- Dry housing for a camera or a lamp in the wall of a flooded shell, at 100 m in sea water. 250 a year.
- Datum: the circuit board's seat, z = 0, outward positive.
- Board: 32.4 mm across, two M2 screws at radius 13.8, at 0 and 170 degrees. Up to 10 mm of camera, 14 mm square, and coiled leads lie behind it. A lamp board gives off about 3 W.
- Window: foot at +3, 33 mm inside and 42.6 outside, on a 38 x 2 O-ring. An M44 x 1 bezel, reaching down to -6, holds it.
- Shell: 4 mm web from -7 to -11; hole 30.5 mm with flats 14.15 from the axis at 180 degrees and 13.15 at 0, counted as for the board's screws.
- Behind the web: a nut M30 x 1.5, 6 mm high.
- Lead: M6 penetrator with a 6 mm stud and a 10 mm hexagon.

The board's heat has to reach the sea and the wall has to hold 1 MPa, so I turn the housing from 6061-T6 and hard anodise it.

The front is a 44 mm head. The board lies on a shoulder in a 33 mm bore, which carries its heat into the metal. Round the rim a step 1.5 mm deep squeezes the 2 mm O-ring by a quarter, while the window bears on metal inside it.

Behind the head a 30 mm stem passes the web. Flats at 14 and 13 mm from the axis match the hole, so the housing enters one way only and a camera comes out upright. They also take a 27 mm spanner. The cavity is 22 mm across and 17 mm deep. The wall is thinnest at the nearer flat, 2 mm, where the stress is about 1 × 13/2 = 6.5 MPa. The 6 mm floor takes the penetrator's stud.

The model, in build123d:

```python
"""Port housing."""

import math
from build123d import *

PORT_THREAD = 44
NUT_THREAD = 30
PORT_FACE = 3
PORT_HEAD = -7
PORT_FLOOR = -17
PORT_BACK = -23
PORT_BORE = 33
PORT_CAVITY = 22
PORT_FLATS = (-14, 13)  # for a 27 spanner; they are unequal, so a port enters the shell one way only and its camera is upright
SEAL_STEP = 1.5
PORT_SEAL_D = 38
LIGHT_SCREW_R = 13.8
LIGHT_SCREW_ANGLES = (0, 170)
NECK_NOSE_D = 38
DOWN = (Align.CENTER, Align.CENTER, Align.MAX)


def sin(angle):
    return math.sin(math.radians(angle))


def cos(angle):
    return math.cos(math.radians(angle))


def section(*corners):
    """Half the section of a round piece: corners (radius, z); a third number is the radius of the arc that leads to it."""
    with BuildSketch(Plane.XZ) as sketch:
        with BuildLine():
            for a, b in zip(corners, [*corners[1:], corners[0]]):
                RadiusArc(a[:2], b[:2], b[2]) if len(b) > 2 else Line(a[:2], b)
        make_face()
    return sketch.sketch


def port_flats(play=0.0):
    return [Pos(x + math.copysign(play + 5, x), 0, PORT_HEAD) * Box(10, NUT_THREAD, -PORT_BACK, align=DOWN, mode=Mode.PRIVATE) for x in PORT_FLATS]


def port_head(thread, seal_d, nose=0.0):
    """The end that every port shares: the light board's shoulder, a step for the dome's O-ring, and the bezel's thread."""
    r, step, cavity, bore, top = thread / 2, PORT_FACE - SEAL_STEP, PORT_CAVITY / 2, PORT_BORE / 2, PORT_FACE + nose
    return [(cavity, nose - 1), (cavity + 1, nose), (bore, nose), (bore, top - 0.3), (bore + 0.3, top),
        *([(NECK_NOSE_D / 2, top), (NECK_NOSE_D / 2, PORT_FACE)] if nose else []), (seal_d / 2, PORT_FACE),
        (seal_d / 2, step), (r - 0.7, step), (r, step - 0.7), (r, PORT_HEAD)]


def port_bulkhead(nose=0.0):
    """The cavity's floor, with M6 for the penetrator."""
    return [(3, PORT_BACK + nose), (3, PORT_FLOOR + nose), (PORT_CAVITY / 2, PORT_FLOOR + nose)]


LIGHT_SCREWS = [(LIGHT_SCREW_R * cos(angle), LIGHT_SCREW_R * sin(angle)) for angle in LIGHT_SCREW_ANGLES]
LIGHT_TAP = 4.2

r, tail = NUT_THREAD / 2, NUT_THREAD / 2 - 1.2
with BuildPart() as housing:
    revolve(section(*port_head(PORT_THREAD, PORT_SEAL_D), (r, PORT_HEAD), (r, PORT_FLOOR),
        (tail, PORT_FLOOR - 1.2), (tail, PORT_BACK + 0.5), (tail - 0.5, PORT_BACK), *port_bulkhead()), Axis.Z)
    add(port_flats(), mode=Mode.SUBTRACT)
    with Locations(LIGHT_SCREWS):
        Cylinder(1, LIGHT_TAP + 1, align=DOWN, mode=Mode.SUBTRACT)

result = housing.part
```
